Eighty of these gears a year carry the drive along the arms of a small amphibious robot, two in a row in each train, and one design must serve both places. Each turns free on a fixed 2 mm m6 pin between housing faces 7.4 mm apart, with a side wall 12.2 mm from its axis. All teeth are module 0.5, 20°; the neighbours in line are a brass 12-tooth pinion, its profile shifted by +0.3 module, at 14.40 mm, with teeth from 0.2 to 4.1 mm above the lower face, the twin idler at 22.50 mm, and an equal-sized output gear at 22.55 mm. A 20.7 mm wheel on the pinion's axis overhangs the idler from 4.1 mm upward; speed reaches 1,900 rpm in silty water or dry, and a caught blade puts 12 N on each mesh.

Twins at 22.50 mm need 45 teeth each, which makes 23.5 mm over the tips and leaves 0.45 mm to the side wall. The gear is turned and hobbed in acetal, which is light, takes up little water and runs quietly against brass.

The toothed rim is 3 mm thick and lies 0.6 to 3.6 mm above the housing face, so it passes 0.5 mm under the overhanging wheel. A caught blade then gives 12 / (3 × 0.5 × 0.32) = 25 MPa at the tooth root.

Both meshes push the idler the same way, so its pin takes 24 N. The hub therefore runs the full height, 7 mm, and keeps the gear upright. It is only 5 mm across and clears the wheel's tips by 1.5 mm. The 2.03 mm bore is packed with grease for dry running. Six 4.6 mm holes lighten the web and leave 1.4 mm of rim under the teeth.

CAD program (build123d, mm):

```python
"""Idler. z = 0 is the hub's lower end, 0.2 mm above the housing's lower face."""

import math
from functools import cache
from build123d import *

BEAM_BOTTOM = -3.5
BEAM_TOP = 6.5
BEAM_WALL = 1.3
LEAD_IN = 0.3
MODULE = 0.5
PRESSURE_ANGLE = 20
BACKLASH = 0.1
GEAR_TEETH = 45
END_PLAY = 0.2
GEAR_H = BEAM_TOP - BEAM_BOTTOM - 2 * (BEAM_WALL + END_PLAY)
RIM_Z = 0.4
FACE_W = 3
GEAR_BORE = 2.03
IDLER_HUB_D = 5
LIGHTENING_D, LIGHTENING_R, LIGHTENING_N = 4.6, 6.9, 6
ON_BASE = (Align.CENTER, Align.CENTER, Align.MIN)
HANGING = (Align.CENTER, Align.CENTER, Align.MAX)


def level(z):
    return Plane.XY.offset(z)


def polar(r, degrees):
    return r * math.cos(math.radians(degrees)), r * math.sin(math.radians(degrees))


def lead_in(bore, *mouths, size=LEAD_IN):
    """Chamfers the mouths of bores in the piece that is being built; each mouth's z points out of the piece."""
    with Locations(*mouths):
        Cone(bore / 2 - size, bore / 2 + size, 2 * size, align=HANGING, mode=Mode.SUBTRACT)


def top_and_bottom(height):
    """The mouths of a bore along z."""
    return [Pos(0, 0, height), Rot(180, 0, 0)]


def tip_diameter(count, shift=0):
    return MODULE * (count + 2 + 2 * shift)


def teeth(count, shift=0, backlash=0):
    """An involute gear's outline, with a tooth on +x."""
    alpha, pitch = math.radians(PRESSURE_ANGLE), MODULE * count / 2
    base, tip = pitch * math.cos(alpha), tip_diameter(count, shift) / 2
    root = tip - 2.25 * MODULE
    start = max(base, root)

    def half(r):
        a = math.acos(base / r)
        thick = MODULE * (math.pi / 2 + 2 * shift * math.tan(alpha)) - backlash
        return math.degrees(thick / (2 * pitch) + math.tan(alpha) - alpha - math.tan(a) + a)

    with BuildSketch() as outline:
        with BuildLine():
            for k in range(count):
                at = 360 * k / count
                for flank in (-1, 1):
                    ThreePointArc(*[polar(r, at + flank * half(r)) for r in (start, (start + tip) / 2, tip)])
                    if root < start:
                        Line(polar(root, at + flank * half(start)), polar(start, at + flank * half(start)))
                ThreePointArc(*[polar(tip, at + f * half(tip)) for f in (-1, 0, 1)])
                ThreePointArc(polar(root, at + half(start)), polar(root, at + 180 / count), polar(root, at + 360 / count - half(start)))
        make_face()
    return outline.sketch


@cache
def gear_web():
    with BuildSketch() as web:
        add(teeth(GEAR_TEETH, backlash=BACKLASH))
        with PolarLocations(LIGHTENING_R, LIGHTENING_N, 30):
            Circle(LIGHTENING_D / 2, mode=Mode.SUBTRACT)
    return web.sketch


web = gear_web()
with BuildPart() as gear:
    with BuildSketch(level(RIM_Z)):
        add(web)
    extrude(amount=FACE_W)
    Cylinder(IDLER_HUB_D / 2, GEAR_H, align=ON_BASE)
    Hole(GEAR_BORE / 2)
    lead_in(GEAR_BORE, *top_and_bottom(GEAR_H))

result = gear.part
```
